- Two towers on a carburetor's top each hold a sliding metering piston. This part stops the piston's rise and keeps it in, and comes off to change the metering rod.
- Seen from above on one tower, from its M3 screw hole: the piston's 8 mm bore is centred at (-6, -7). A slot 3.4 mm wide runs from it to (-6, 1.5) and holds the rod.
- A vent slot, x -8 to -2.4, starts at y 5.8 and must stay open.
- The other tower is the mirror image.
- The piston's spring presses up with about 0.5 N. The screw has an 8 mm washer head.
- It sits inside the air cleaner, in petrol vapour.
- Two per carburetor, 60,000 a year.

Half a newton needs hardly any strength, so this is a small flat plate: 0.8 mm DC01, blanked, tumbled and zinc plated. Keeping it free of bends has a second use. Turned over, it fits the mirrored tower, so one tool and one stock number serve both sides.

The outline is a belt round three circles. One of 5.5 mm radius covers the piston's bore with 1.5 mm to spare all round. One of 4 mm radius covers the end of the rod's slot and stops at y 5.5, just short of the vent. One of 4.2 mm radius gives the screw's 8 mm head a full seat.

A single 3.3 mm hole takes the screw. With the screw slackened, the plate can be swung aside to lift out piston and rod.

CAD program (CadQuery, mm):

```python
"""Piston cover."""

from math import acos, atan2, cos, degrees, hypot, radians, sin
import cadquery as cq

PISTON = (-1, 44)
COVER_SCREW = (5, 51)


def swing(point, angle, about=(0, 0)):
    """A point turned anticlockwise and set off from a pivot."""
    c, s = cos(radians(angle)), sin(radians(angle))
    return about[0] + c * point[0] - s * point[1], about[1] + s * point[0] + c * point[1]


def belt(circles):
    """The outline of a belt laid anticlockwise round circles (x, y, r); a negative r is a hollow."""
    runs = []
    for (x0, y0, r0), (x1, y1, r1) in zip(circles, circles[1:] + circles[:1]):
        out = degrees(atan2(y1 - y0, x1 - x0) - acos((r0 - r1) / hypot(x1 - x0, y1 - y0)))
        runs.append((swing((r0, 0), out, (x0, y0)), swing((r1, 0), out, (x1, y1))))
    outline = cq.Workplane("XY").moveTo(*runs[0][0])
    for (_, b), (c, _) in zip(runs, runs[1:] + runs[:1]):
        outline = outline.lineTo(*b).tangentArcPoint(c, relative=False)
    return outline.close()


result = (
    belt([(0, 0, 4.2), (-6.5, 1.5, 4), (PISTON[0] - COVER_SCREW[0], PISTON[1] - COVER_SCREW[1], 5.5)])
    .moveTo(0, 0)
    .circle(3.3 / 2)
    .extrude(0.8)
)
```
